Each 300 mm vacuum cup needs a mounting plate that joins it to its bracket and lets a fitter carry it. Datum: the cup's centre; x along the lifting beam, y across it.

- The cup's flat metal back has a radius of 94 mm and is 42 mm from the glass. It has M6 threads at (±32, ±76) and (±45, 0) mm.
- The pump's 10 mm spigot enters the cup at (0, 59) mm on one cup and at (0, −59) mm on the other.
- Two bracket sides, 5 mm thick, meet the plate at y = ±32.5 mm, from x = −74 to −22 mm.
- Load: 981 N in the plane of the glass, in any direction.
- Gloved fingers must get a hold at both ends.
- Stay within the cup's outline. 300 a year.

The plate has an 11 mm spigot hole on each side of its centre, so that one welded bracket serves both cups. With a single hole the flat plate could still be turned over before welding, but the welded brackets would then be left and right.

The load acts 42 mm in front of the plate and tips the cup with 41 N·m. A load along x is the worst, because the bracket sides end at x = −22 mm: the three screws beyond the centre then bend the plate beside them with about 32 N·m. Across 114 mm of 4 mm steel that is about 105 MPa, so S355 keeps a reserve of three for knocks.

The plate is 160 mm wide and 272 mm long. Its ends reach beyond the cup's metal back, and there each has two finger openings, 27 mm high, with an 8 mm rib between them. A 40 × 84 mm window lies in the middle. Everything is flat, so one laser cut makes it. It is welded to the bracket and powder coated.

CAD program (build123d, mm):

```python
"""Cup plate. A ribbed hand loop at each end."""

from math import acos, asin, atan2, cos, hypot, sin, tan
from build123d import *

m6_hole = 6.6
cup_plate_t = 4
cup_screws = [(s * a, b) for s in (1, -1) for a, b in ((32, -76), (45, 0), (32, 76))]
pump_port = -59


def rounded(corners):
    """A face through corners, each with its radius."""
    points, ends = [Vector(c[0], c[1]) for c in corners], []
    for k, corner in enumerate(corners):
        here, r = points[k], corner[2] if len(corner) > 2 else 0
        back, on = (points[k - 1] - here).normalized(), (points[(k + 1) % len(points)] - here).normalized()
        cut = r / tan(acos(back.dot(on)) / 2)
        ends.append((here + back * cut, -back, here + on * cut))
    return closed(ends)


def lobed(lobes):
    """A face whose edge runs anticlockwise round circles."""
    ways = [atan2(b[1] - a[1], b[0] - a[0]) + asin((a[2] - b[2]) / hypot(b[0] - a[0], b[1] - a[1])) for a, b in zip(lobes, [*lobes[1:], lobes[0]])]
    rim = lambda lobe, way: Vector(lobe[0] + lobe[2] * sin(way), lobe[1] - lobe[2] * cos(way))
    return closed([(rim(lobe, ways[k - 1]), Vector(cos(ways[k - 1]), sin(ways[k - 1])), rim(lobe, ways[k])) for k, lobe in enumerate(lobes)])


def closed(ends):
    """Joins arcs, given by start, heading and end, with straight lines."""
    edges = []
    for (start, heading, end), following in zip(ends, [*ends[1:], ends[0]]):
        if (end - start).length > 1e-6:
            edges.append(Edge.make_tangent_arc(start, heading, end))
        edges.append(Edge.make_line(end, following[0]))
    face = Face(Wire(edges))
    return face if face.normal_at().Z > 0 else -face


def oblong(length, width, r=0, about=(0, 0)):
    return rounded([(about[0] + a * length / 2, about[1] + b * width / 2, r) for a, b in ((-1, -1), (1, -1), (1, 1), (-1, 1))])


def plate(outline, thick, holes=(), windows=()):
    """A flat piece lying on z = 0."""
    with BuildPart() as piece:
        with BuildSketch():
            add(outline)
            for window in windows:
                add(window, mode=Mode.SUBTRACT)
            for x, y, d in holes:
                with Locations((x, y)):
                    Circle(d / 2, mode=Mode.SUBTRACT)
        extrude(amount=thick)
    return piece.part


lobes = [(60, -58, 20), (60, 58, 20), (44, 119, 17), (-44, 119, 17), (-60, 58, 20), (-60, -58, 20), (-44, -119, 17), (44, -119, 17)]
loops = [rounded([(t * 4, s * 99, 3), (t * 56, s * 99, 5), (t * 49, s * 126, 8), (t * 4, s * 126, 3)]) for s in (1, -1) for t in (1, -1)]
holes = [(*at, m6_hole) for at in cup_screws] + [(0, s * pump_port, 11) for s in (1, -1)]

result = plate(lobed(lobes), cup_plate_t, holes, loops + [oblong(40, 84, 10)])
```
